A toy car needs a platform across its two side rails, to carry a battery holder and the foot of a mast with a solar panel on top. Datum: the mast's axis at the platform's underside, x toward the idle axle, y across.

- Rails: tops 10 mm wide, centred on y = ±25, ending at x = 41. Foam tape joins them to the platform from x = −2.5 to 37.5.
- Mast: 5 mm round, upright, passing through and glued.
- A wooden block is glued beneath, from x = −6.5 to 13.5 and y = −15 to 15. It holds the mast's end.
- Battery holder: 32 mm along x and 58 mm across, centred on x = 24, taped on top. With cells it weighs 56 g.
- A push on the panel brings 0.31 N·m into the platform through the mast, in any direction.
- Wheels turn beside it, no nearer than y = ±30.5. A crossbar stands at x = −23.4.
- 50,000 a year, used dry.

The cells weigh little, so the mast's 0.31 N·m is the load that counts. Pushed sideways, the mast loads each rail with 0.31 / 0.05 = 6.2 N. That bends the platform by 62 N·mm at the block's edge, 10 mm from the rail's centre. In 3 mm plywood, counting only the 20 mm beside the block, the stress is 2 MPa.

The outline is a plain rectangle, 48 × 60 mm, sawn from strip. It is flush with the rails' outer sides and leaves 0.5 mm to the wheels at the end of their float. Lengthwise it starts at the block's edge and ends 1.5 mm beyond the holder.

The only feature is the mast's hole, 5.1 mm for a glued fit, with its top edge opened to 5.7 mm to lead the mast in. It sits 6.5 mm from the edge, so the mast stands clear of the battery holder.

The model, in FreeCAD:

```python
"""Deck. The mast's hole is the origin."""

import FreeCAD as App
import Part
from FreeCAD import Vector

CHASSIS_W = 60
DECK_L, DECK_T, DECK_X = 48, 3, 46
MAST_X = 52.5
MAST_HOLE_D = 5.1
MAST_HOLE_SINK = 5.7

deck = Part.makeBox(DECK_L, CHASSIS_W, DECK_T, Vector(DECK_X - MAST_X, -CHASSIS_W / 2, 0))
deck = deck.cut(Part.makeCylinder(MAST_HOLE_D / 2, DECK_T))

# 90 degree countersink: as deep as it is wider than the hole
sink_depth = (MAST_HOLE_SINK - MAST_HOLE_D) / 2
deck = deck.cut(
    Part.makeCone(MAST_HOLE_D / 2, MAST_HOLE_SINK / 2, sink_depth, Vector(0, 0, DECK_T - sink_depth))
)

result = deck
Part.show(result)
```
